Background: in a busbar trunking housing, four flat conductors lie between two steel sides. Dust and water must not travel along the conductors' edges, under the plate that closes the housing.

Requirements, with y from the stack's centre, z from its mid-height and x from the middle of the unit:
- fill the space from the stack's edge at z = 60.5 to the plate at z = 68.5;
- close against the steel sides at y = ±14.5, which carry a 0.5 mm film up to z = 65.5 and curve outward from there at 3 mm radius;
- run from a hard strip that ends at x = 112 to the housing's end at x = 370;
- allow for uneven conductor edges, and keep pressing for the life of the run at about 70 °C;
- be fitted before the plate is riveted down;
- supply: 1,600 a year.

The seal has to follow four conductor edges that are never quite level, so it is soft: closed-cell EPDM sponge, which takes the heat and does not soak up water. The profile is 12 mm high and is squeezed to 8 by the plate, which is 33%.

Its lower part is 29 mm wide, 1 mm more than the space between the films. The top 3 mm spreads to 35 mm, because the sides curve away there and would leave a groove under the plate on each side. The sloping flanks push sponge into those grooves.

The section is the same all along, so the sponge is extruded and simply sawn to 258 mm, the full distance from the strip to the housing's end. It needs no holes. It is laid on the stack first and bonded to the plate that comes down on it.

The part in CadQuery (millimetres):

```python
"""Edge seal, unsqueezed. Here x = 0 is the housing's end and z = 0 the plate's underside: x = 370 and z = 68.5 in the brief."""

import cadquery as cq

SHEET, BEND_R = 1.5, 1.5
END_X = 370
BAR_T = 6
EPOXY = 0.25
FILM = 0.25
LINER_T = 0.5
STRIP_X = 80
STRIP_L = 32
SEAL_T = 12
WRAP = EPOXY + FILM
STACK_PITCH = BAR_T + 2 * WRAP
STACK_Y = 2 * STACK_PITCH
WEB_Y = STACK_Y + LINER_T  # inner face of a web
SEAL_L = END_X - STRIP_X - STRIP_L
SEAL_SIDE = [(WEB_Y, -SEAL_T), (WEB_Y, -2 * BEND_R), (WEB_Y + SHEET + BEND_R, -1), (WEB_Y + SHEET + BEND_R, 0)]
SEAL_SECTION = SEAL_SIDE + [(-y, z) for y, z in reversed(SEAL_SIDE)]

seal = cq.Workplane("YZ").polyline(SEAL_SECTION).close().extrude(-SEAL_L)

result = seal
```
